- Holds a round sensor board behind a small servo motor, square to the shaft and on its axis.
- Datum: the motor's rear face, distances measured away from it.
- Motor: 24 mm across; raised pilot 12 mm across, 1 mm high; two M2 threads, 3.5 mm deep, 18 mm apart.
- Sensor board: 24 mm disc, 1 mm thick, facing the motor at 10 mm. The same two M2 screws pass through it.
- Between them turns a magnet hub, 8 mm across, reaching to 7.5 mm.
- The board carries live tracks on both faces.
- Only the screws' clamping loads it. Annual need: 3,000.

A plain ring does this job: its length sets the board's distance and its bore finds the motor's pilot. It is turned from acetal and then drilled twice. Acetal insulates, so the ring can rest directly on the board's tracks, and it leaves the magnet's field alone.

The ring is 10 mm long and 24 mm across, flush with motor and board. One straight bore of 12.1 mm serves two ends: it fits the 12 mm pilot with 0.05 mm play on each side, and it clears the turning hub by 2 mm.

The two 2.4 mm screw holes run the full length, so one pair of M2 screws holds both board and ring. They leave about 1.8 mm of wall inside and outside. The edges at the motor end have a 0.3 mm lead-in to slip over the pilot.

The part in OpenSCAD (millimetres):

```openscad
// Encoder spacer. It stands on the board's face at z = 0; the motor's rear face, the brief's datum, is at z = 10.

$fn = 96;

ENCODER_SCREW_CLEAR = 2.4;  // M2
EDGE = 0.3;  // broken edges and lead-ins
SPACER_D = 24;
SPACER_H = 10;
SPACER_BORE = 12.1;
ENCODER_SCREW_PITCH = 18;
ENCODER_SCREWS = [for (k = [-1, 1]) [0, k * ENCODER_SCREW_PITCH / 2]];
eps = 0.01;

// Ring with both edges of its top face chamfered
module ring() {
    rotate_extrude()
        polygon([
            [SPACER_BORE / 2, 0],
            [SPACER_D / 2, 0],
            [SPACER_D / 2, SPACER_H - EDGE],
            [SPACER_D / 2 - EDGE, SPACER_H],
            [SPACER_BORE / 2 + EDGE, SPACER_H],
            [SPACER_BORE / 2, SPACER_H - EDGE]
        ]);
}

module spacer() {
    difference() {
        ring();
        for (p = ENCODER_SCREWS)
            translate([p[0], p[1], -eps])
                cylinder(d = ENCODER_SCREW_CLEAR, h = SPACER_H + 2 * eps);
    }
}

spacer();
```
